Needed: the driving pulley for the icing plunger, 50 a year.

The motor hangs shaft down above a plate. Datum: the plate's top face, z = 0. The shaft is 6.35 mm across, with a flat to 5.8 mm, and ends at z = −0.4 in a 10 mm hole. The flat runs from there up to z = 14.6. The motor's pilot comes down to z = 18.6.

An HTD 5M belt, 9 mm wide, runs from z = 5.5 to 14.5. It drives a 24-tooth pulley, which must make one turn for every 1.5 turns of the motor. That pulley already guides the belt on both sides; here it only has to be kept from sinking onto the plate.

Torque is at most 0.18 N m, at about 180 rpm, in both directions. Play between shaft and pulley would show as an uneven line of icing. The pulley must come off with a common key.

The ratio gives 24 / 1.5 = 16 teeth, a pitch diameter of 25.5 mm. At 0.18 N m the belt pulls with only 14 N, so the tooth form matters more than strength.

At this volume I mill it from aluminium 6061-T6 and anodise it against wear. The grooves have a root radius of 1.6 mm, so a 3 mm cutter can enter them from above. That is why the only rim is at the lower end: it is part of the same piece, 28.3 mm across and 1.5 mm thick, and stops the belt from sinking. An upper rim would block the cutter, and the other pulley makes it unnecessary.

The toothed length is 11 mm, 1 mm more than the belt at each side. With the rim the pulley stands from z = 3 to 15.5, clear of plate and motor.

An M3 set screw bears on the shaft's flat and takes up the play. It lies in a tooth gap at mid-width; there are 6.8 mm from bore to groove root, so a 6 mm screw stays below the belt's teeth.

The part in CadQuery (millimetres):

```python
"""Motor pulley."""

import math
import cadquery as cq

LEAD_IN = 0.5
SHAFT_D = 6.35
BELT_PITCH = 5
BELT_CORD = 0.57
GROOVE_R, GROOVE_D, GROOVE_FLARE, GROOVE_TIP = 1.6, 2.2, 6, 0.48  # the pulleys' groove, HTD 5M to ISO 13050
MOTOR_TEETH = 16
MOTOR_PITCH_R = MOTOR_TEETH * BELT_PITCH / math.tau
PULLEY_W = 11
PULLEY_RIM = 2
PULLEY_RIM_T = 1.5


def groove():
    """A pulley's groove, which opens toward +x; the origin is the centre of its round root."""
    flare = math.radians(GROOVE_FLARE)
    x, y = -GROOVE_R * math.sin(flare), GROOVE_R * math.cos(flare)
    far, spread = x + GROOVE_D, y + GROOVE_D * math.tan(flare)
    return (
        cq.Workplane("XY")
        .moveTo(x, y)
        .threePointArc((-GROOVE_R, 0), (x, -y))
        .lineTo(far, -spread)
        .lineTo(far, spread)
        .close()
        .extrude(PULLEY_W)
    )


def pulley(teeth, rim_z):
    """HTD 5M, with one rim; z = 0 is the lower end of the teeth."""
    tip, gap = teeth * BELT_PITCH / math.tau - BELT_CORD, groove().val()
    gaps = (
        cq.Workplane("XY")
        .polarArray(tip - GROOVE_D + GROOVE_R, 0, 360, teeth)
        .eachpoint(lambda loc: gap.moved(loc))
    )
    rim = cq.Workplane("XY", origin=(0, 0, rim_z)).circle(tip + PULLEY_RIM).extrude(PULLEY_RIM_T)
    return (
        cq.Workplane("XY")
        .circle(tip)
        .extrude(PULLEY_W)
        .cut(gaps)
        .edges("|Z")
        .filter(lambda e: math.hypot(e.Center().x, e.Center().y) > tip - 0.01)
        .fillet(GROOVE_TIP)
        .union(rim)
    )


# set screw in a tooth gap
set_screw = cq.Workplane("YZ", origin=(0, 0, PULLEY_W / 2)).circle(3 / 2).extrude(MOTOR_PITCH_R)

result = (
    pulley(MOTOR_TEETH, -PULLEY_RIM_T)
    .faces(">Z")
    .workplane(origin=(0, 0, 0))
    .cskHole(SHAFT_D, SHAFT_D + 2 * LEAD_IN, 90)
    .cut(set_screw)
)
```
